This stand holds the rover's rock chipper; two a year.

Datum: the motor's axis, which runs across the rover, and the tray wall's inner face, inboard positive.
- Gearhead: 19 mm diameter, front face at 33 mm, 6 mm pilot, two M2 threads 11 mm apart.
- Crank bearing: 12 x 18 x 4, coaxial, inner end at 39 mm. The crank turns from 39.5 mm on. Blows shake the bearing along its axis, and there is no room for a clip.
- Boom: 7 mm tube at 32 mm, pointing forward and 28° down, its end 12 mm from the axis.
- Wall: two M3 screws, 36 and 54 mm behind the axis, 51.5 mm below it.
- Tray floor: 59.5 mm below.

The front wheel swings in over the wall, so stay 10 mm inboard of it higher than 35 mm below the axis. The rod runs at 45 mm and pushes back with up to 12 N.

Gearhead, bearing and boom must stay in line, so one block of 6061 holds all three, milled from both sides and then from the front.

The head is 12 mm thick: a 6 mm deep bore for the gearhead, a 2 mm wall with two countersunk M2 holes, and a 4 mm bearing seat. The seat is 18.03 mm, a gap for retaining compound, because a press fit alone could creep under the blows. A shoulder sets the depth, and a shallow 16 mm relief keeps the inner ring free. The boom's socket is 7.1 mm wide and 10 mm deep.

Below the head a leg, about 20 x 25 mm, stands 14 mm inboard of the wall; only a low foot reaches out to it, under the wheel's path. Two pockets, 6 mm deep, lighten the leg. The sole stays 2 mm off the floor.

The rod's 12 N at 45 mm makes 0.54 N m, or 30 N of pull on each M3 screw, 18 mm apart. Seen from the side, its line also passes up to 67 mm from the screws' middle: 0.8 N m, or about 45 N across each screw, which is the greater load. An M3 screw carries over 1 kN either way.

The part in FreeCAD (millimetres):

```python
"""Chipper stand. x runs along the boom from the motor's axis, 28 degrees down; y runs inboard, with the tray wall's inner face at -115.5."""

import FreeCAD as App
import Part
from FreeCAD import Vector

LEAD_IN = 0.3
SHEET = 1.5
TRAY_HALF = 117
TRAY_Z = -65
FLOOR_Z, WALL_Y = TRAY_Z + SHEET, TRAY_HALF - SHEET
CHIPPER_AT, CHIPPER_SLOPE = (258, -4), 28
HEAD_Y = (-88.5, -76.5)
BOOM_Y = -83.5
BOOM_D = 7
BOOM_X = (12, 167)
CHIPPER_SCREWS = [(204, -55.5), (222, -55.5)]
LEG_W, FOOT_TOP = 25, -54  # the stand's foot reaches out from its leg to the tray's wall
CRANK_BEARING = (12, 18, 4)
HEAD_WALL = 2
BEARING_RELIEF = (16, 0.2)
BOND_GAP = 0.03  # both rings of the 6701 are bonded with retaining compound, which sets with the crank on the gearhead's shaft
SMALL_SINK, SMALL_HOLE = 4.4, 2.4  # ISO 15065 countersink for an ISO 7046 M2
X, Y = Vector(1, 0, 0), Vector(0, 1, 0)


def xz(place, x, z):
    """A point of a placed side view, in the side view that holds it."""
    p = place.multVec(Vector(x, 0, z))
    return p.x, p.z


def box(x0, x1, y0, y1, z0, z1):
    return Part.makeBox(x1 - x0, y1 - y0, z1 - z0, Vector(x0, y0, z0))


def bore(d, start, end):
    """A cylinder about the motor's axis, between two heights in y."""
    return Part.makeCylinder(d / 2, end - start, Vector(0, start, 0), Y)


def blind(d, depth, at, way, tap):
    """A drilled hole with its point: the thread and the pilot hole that runs on below it."""
    r = (d - tap) / 2
    end = depth + 2 * tap
    thread = Part.makeCylinder(d / 2, depth, at, way)
    pilot = Part.makeCylinder(r, end - depth, at + way * depth, way)
    point = Part.makeCone(r, 0, 0.6 * r, at + way * end, way)
    return thread.multiFuse([pilot, point])


def countersunk(at, way, through):
    """The hole of a flush M2 screw."""
    sink = (SMALL_SINK - SMALL_HOLE) / 2
    head = Part.makeCone(SMALL_SINK / 2, SMALL_HOLE / 2, sink, at, way)
    return head.fuse(Part.makeCylinder(SMALL_HOLE / 2, through - sink, at + way * sink, way))


CHIPPER = App.Placement(Vector(CHIPPER_AT[0], 0, CHIPPER_AT[1]), App.Rotation(Y, CHIPPER_SLOPE))
CHIPPER_FACE, CHIPPER_MOTOR_SCREWS, PILOT_HOLE = HEAD_Y[1] - CRANK_BEARING[2] - HEAD_WALL, [(0, -5.5), (0, 5.5)], 6
HEAD_FLOOR, CRANK_SEAT = CHIPPER_FACE + HEAD_WALL - BEARING_RELIEF[1], CRANK_BEARING[1] + BOND_GAP
LEG_SOLE = [xz(CHIPPER.inverse(), x, z) for x, z in ((CHIPPER_SCREWS[1][0] + 8, FLOOR_Z + 2), (CHIPPER_SCREWS[0][0] - 6, FLOOR_Z + 2), (CHIPPER_SCREWS[0][0] - 6, -50))]
LEG_X, LEG_Y, LEG_POCKETS = (LEG_SOLE[2][0] + 14, LEG_SOLE[0][0]), HEAD_Y[1] - LEG_W, (-18, -37)

feet, leg = [xz(CHIPPER.inverse(), *spot) for spot in CHIPPER_SCREWS], LEG_X
r, width = CRANK_SEAT / 2, CRANK_BEARING[2]

# side view, with the leg's two inner corners rounded
side = [(-13, 12), (9, 12), (22, 6), (22, -7), (leg[1], -13), *LEG_SOLE, (leg[0], -58), (leg[0], -13)]
points = [Vector(x, -WALL_Y, z) for x, z in side]
part = Part.Face(Part.makePolygon(points + points[:1])).extrude(Vector(0, HEAD_Y[1] + WALL_Y, 0))
middle = (HEAD_Y[1] - WALL_Y) / 2
corners = [Vector(leg[1], middle, -13), Vector(leg[0], middle, -58)]
part = part.makeFillet(4.5, [e for e in part.Edges if any(e.CenterOfMass.distanceToPoint(c) < 0.01 for c in corners)])

# room above the foot and behind the head
part = part.cut(box(-40, 40, -WALL_Y, LEG_Y, FOOT_TOP, 20))
part = part.cut(box(-40, 40, LEG_Y, HEAD_Y[0], -14, 20))

for z in LEG_POCKETS:
    pocket = box(leg[1] - 6, 30, LEG_Y + 3, HEAD_Y[1] - 3, z - 16, z)
    pocket = pocket.makeFillet(3.2, [e for e in pocket.Edges if e.BoundBox.XLength > 1])
    part = part.cut(pocket)

# motor, pilot hole and crank bearing
part = part.cut(bore(19.2, HEAD_Y[0], CHIPPER_FACE))
part = part.cut(bore(PILOT_HOLE, CHIPPER_FACE, HEAD_Y[1]))
seat = bore(CRANK_SEAT, HEAD_Y[1] - width, HEAD_Y[1] - LEAD_IN)
lead_in = Part.makeCone(r, r + LEAD_IN, LEAD_IN, Vector(0, HEAD_Y[1] - LEAD_IN, 0), Y)
part = part.cut(seat.fuse(lead_in))
part = part.cut(bore(BEARING_RELIEF[0], HEAD_FLOOR, HEAD_Y[1]))
for x, z in CHIPPER_MOTOR_SCREWS:
    part = part.cut(countersunk(Vector(x, HEAD_FLOOR, z), Vector(0, -1, 0), HEAD_WALL))

# boom and foot screws
part = part.cut(Part.makeCylinder((BOOM_D + 0.1) / 2, 22 - BOOM_X[0], Vector(BOOM_X[0], BOOM_Y, 0), X))
for x, z in feet:
    part = part.cut(blind(3, 6, Vector(x, -WALL_Y, z), Y, 0.5))

result = part.removeSplitter()
Part.show(result)
```
